A push plate hangs from the roof of a load handler and travels 1,000 mm. Design the rail that carries its rollers on one side.

Datum: the roof's front edge, x rearward; z from the roof's top face. The rail fixes to the side of a roof tube, 70 wide and 40 high, which runs from the front to x 1,190, where a cross-beam follows up to x 1,260. Behind that there is nothing to hold on to. Beside the tube the beam is open for 65 mm, so that rail and rollers pass; its outer part, 60 high, ends flush with the tube's side, and the rail fixes to it too. A bridge joins the beam's two parts below z -71.

Two rollers, 52.5 in diameter with rings 19 wide, run 440 apart on axes at z -32.5. The front one travels from x 1,020 to 20, the rear one from 1,460 to 460. Their end faces also guide sideways, and can be shimmed. At full push one roller presses up and the other down, with 4.9 kN each. The plate's upper edge passes at z -70. Dusty, ungreased. 80 a year.

The rollers press up and down and also guide sideways, so the rail needs two flanges and a web. A rolled channel has all three, and needs only sawing to length and welding to the tube and the beam's outer part.

I take S355 channel, 65 deep with 30 mm flanges, 6 thick. Inside it is 53 high, half a millimetre over the roller, and the 24 mm of free flange covers the 19 mm ring. Its lower face is 5 mm above the push plate.

It is 1,500 long: the contacts span 20 to 1,460, and 40 mm are left behind the last. Behind the cross-beam the rail stands free. With the rear roller 200 mm out, 4.9 kN × 200 / 12,000 mm³ gives 82 MPa. The roller also presses 26 mm beside the channel's shear centre and twists it: 4.9 kN × 26 × 6 / 8,100 mm⁴ adds 94 MPa of shear. Together that is 183 MPa, about half the yield point. The flange under a roller is worse off, at an estimated 310 MPa at the peak, so that wants a load test.

The model, in build123d:

```python
"""Track bar. It stands on its rear end: z runs forward from the brief's x 1,500, x is the depth, from the height of the rollers' axes, and y runs from the web's back, which lies on the tube, to the flanges' tips."""

from build123d import *

MAST_DEPTH = 130
FLANGE_W = 55
CHANNEL_T = 20
ROOF_TIP = -1660
TRACK_SECTION = (65, 30, 6)
TRACK_END = -160


def mirrored(*corners):
    """The right half of an outline, and its image."""
    return [*corners, *[(-c[0], *c[1:]) for c in reversed(corners) if c[0]]]


def polygon(corners):
    """A face; a third number rounds that corner."""
    face = Face(Wire.make_polygon([c[:2] for c in corners]))
    for corner in corners:
        if len(corner) > 2:
            face = face.fillet_2d(corner[2], [face.vertices().sort_by_distance(corner[:2])[0]])
    return face


def outline(*corners, mode=Mode.ADD):
    add(polygon(corners), mode=mode)


def channel(low, high, depth=MAST_DEPTH, flange=FLANGE_W, wall=CHANNEL_T):
    with BuildSketch(Plane.XY.offset(low)) as section:
        outline(*mirrored((depth / 2, 0), (depth / 2, flange), (depth / 2 - wall, flange), (depth / 2 - wall, wall)))
    extrude(section.sketch, high - low)


with BuildPart() as part:
    channel(0, TRACK_END - ROOF_TIP, *TRACK_SECTION)

result = part.part
```
